Subject: moving tube of a lifting mast that carries a gas-sensing head.

It rises 500 mm out of a fixed tube of 46 mm bore. Heights are from your part's lower end, with the mast down. A fixed guide bush of 40.3 mm bore sits at 576 to 586 mm, and a wiper for a 40 mm rod above it ends at 593.5 mm. A 16 mm lead screw stands inside up to 549 mm. Its bronze nut, 35.6 mm across and 30 mm long, must be held in the lower end; it has two opposite M4 threads 12 mm up. A plastic guide ring, 40.2 mm bore and 45.5 mm outside, sits round the same end and shares those screws. The head's flange plugs into the top.

Loads: 300 N lift, and 250 N sideways on the head, 624 mm above the bush when raised. Outdoor use, water and soot. 60 a year.

Wiper and bush call for a smooth 40 mm outside, and the nut for a 36 mm bore. That is a stock size of drawn 6061 tube, so the part is only sawn to length and drilled.

The sideways push decides whether the 2 mm wall is enough. With the mast up, the bending moment at the bush is 250 N × 624 mm = 156 N m. The section modulus is 2,160 mm³, so the stress is 72 MPa, about a quarter of yield. The tube bends by roughly 7 mm at the head.

It is 595 mm long and so stands 1.5 mm out of the wiper when down, which leaves the flange clear. Two countersunk holes 12 mm from the lower end let the M4 heads pull on metal instead of on the plastic ring. Hard anodising gives the bush and wiper a surface that soot won't score quickly.

CAD program (build123d, mm):

```python
"""Ram tube. Z is the height above the floor with the mast down; the tube's lower end lies at Z = 536."""

import math
from build123d import *

MAST_BORE = 46
RAM_D = 40
RAM_BORE = 36
RAM_ENDS = (536, 1131)
NUT_SCREW_Z = 12
RAM_RING_D, RAM_SCREW_SUNK = MAST_BORE - 0.5, 0.8
X, Y, Z = Vector(1, 0, 0), Vector(0, 1, 0), Vector(0, 0, 1)
CLEAR = {3: 3.4, 4: 4.5, 5: 5.5, 6: 6.6, 8: 9, 10: 11, 12: 13}  # ISO 273 clearance holes


def at(point, z=Z, x=None):
    """A place whose own Z looks along z."""
    z = Vector(z)
    return Plane(Vector(point), x_dir=x or (X if abs(z.normalized().X) < 0.5 else Z if abs(z.Z) < 1e-6 else Y), z_dir=z).location


def polar(radius, angle, z=0):
    return Vector(radius * math.cos(math.radians(angle)), radius * math.sin(math.radians(angle)), z)


def radial(diameter, angles, z):
    return [at(polar(diameter / 2, a, z), polar(1, a), Z) for a in angles]


def round_trip(points):
    return list(zip(points, points[1:] + points[:1]))


def outline(points):
    """A polygon in the open sketch, whichever way round its corners are listed."""
    area = sum(a[0] * b[1] - a[1] * b[0] for a, b in round_trip(points))
    Polygon(*(points if area > 0 else points[::-1]), align=None)


def steps(start, outside, inside=(), edge=0.5):
    """Half section of a turned piece. outside and inside: (diameter, up to z) from start on. Its corners are chamfered by edge."""
    def side(run):
        levels = [start] + [z for _, z in run]
        return [Vector(d / 2, z) for (d, _), low, high in zip(run, levels, levels[1:]) for z in (low, high)]

    corners, points = side(outside) + side(inside or [(0, outside[-1][1])])[::-1], []
    for k, here in enumerate(corners):
        back, on = corners[k - 1] - here, corners[(k + 1) % len(corners)] - here
        if edge and here.X > 0 and on.cross(back).Z > 0 and min(back.length, on.length) > 2.1 * edge:
            points += [here + back.normalized() * edge, here + on.normalized() * edge]
        else:
            points.append(here)
    with BuildSketch(Plane.XZ) as half:
        outline([(p.X, p.Y) for p in points])
    return half.sketch


def drilled(d, depth):
    """A plain hole down from each open location."""
    with Locations((0, 0, 0.6 - depth / 2 - 0.3)):
        Cylinder(d / 2, depth + 0.6, mode=Mode.SUBTRACT)


def countersunk(d, depth, sunk=0):
    """Clearance hole and seat for an ISO 10642 head, which lies by sunk under the surface."""
    drilled(CLEAR[d], depth)
    with Locations((0, 0, 0.5)):
        Cone(0, 1.12 * d + 0.6 + sunk, 1.12 * d + 0.6 + sunk, align=(Align.CENTER, Align.CENTER, Align.MAX), mode=Mode.SUBTRACT)


with BuildPart() as tube:
    revolve(steps(RAM_ENDS[0], [(RAM_D, RAM_ENDS[1])], [(RAM_BORE, RAM_ENDS[1])], edge=0))
    with Locations(*radial(RAM_RING_D, (0, 180), RAM_ENDS[0] + NUT_SCREW_Z)):
        countersunk(4, 7, RAM_SCREW_SUNK)

result = tube.part
```
